Two parallel members carry a plastic tote at the side of a bench. Design one that serves for both. Measure from the front edge of the foremost support arm.

- It lies across three level arms, each 40 mm wide, centred at 20, 285 and 455 mm.
- M6 screws come up through the arms on its centre line. Their positions vary a little with the arms.
- A sheet fence stands against its outer side, held by M6 screws at 37.5, 177.5 and 317.5 mm, 20 mm above the arms.
- The tote's floor is 437 mm long and rests on top. It is pulled off and pushed on many times a shift.
- The tote holds 15 kg; a badly loaded one may put all 150 N on one member, between two arms.
- Make 20 a year.

Screws from below and from the side, in places that shift a little, are what slotted profile is for. A 40 mm aluminium profile with slot 8 on every side takes M6 slot nuts anywhere along it, so nothing has to be drilled or tapped. Its side slot is 20 mm up, at the fence's screws.

At 475 mm it covers all three arms to their outer edges and is longer than the tote's floor. The top has no screw heads to catch the tote.

The longest gap between arms is 265 mm. With all 150 N in its middle the moment is 150 x 265 / 4 = 9.9 N·m. Counting only the 15.6 mm square core between the slots, the stress is 16 MPa, so the whole section has ample reserve.

The work is two saw cuts. The end edges are broken because hands pass them, and the piece is then anodised.

The part in CadQuery (millimetres):

```python
"""Tote bearer."""

import cadquery as cq

G18, G14 = 9.73, 13.16
CORE = {3: 2.5, 4: 3.3, 5: 4.2, 6: 5, 8: 6.8, G18: 8.8, 10: 8.8, G14: 11.8}
PROFILE = 40
PROFILE_LIP = 4.5
PROFILE_DEEP = 12.2
SLOT_W = 8.2
BEARER_L = 475


def slot_profile(size, lip, deep, pocket):
    """Section of a square profile with four slots 8 and a core for M8."""
    face = size / 2
    floor = face - deep
    half = [(face, SLOT_W / 2), (face - lip, SLOT_W / 2), (face - lip, pocket), (pocket + 1.6, pocket), (floor, floor - 1.6)]
    slot = [*half, *[(u, -v) for u, v in half[::-1]], half[0]]
    section = (
        cq.Sketch()
        .rect(size, size)
        .vertices()
        .fillet(size / 10)
        .reset()
        .circle(CORE[8] / 2, mode="s")
        .parray(0, 0, 360, 4)
        .polygon(slot, mode="s")
        .reset()
    )
    if size == PROFILE:
        section = section.rarray(size - 9.6, size - 9.6, 2, 2).circle(2.1, mode="s").reset()
    return section


def large_profile(length):
    section = slot_profile(PROFILE, PROFILE_LIP, PROFILE_DEEP, 10)
    return cq.Workplane("YZ").placeSketch(section).extrude(length)


result = large_profile(BEARER_L)
```
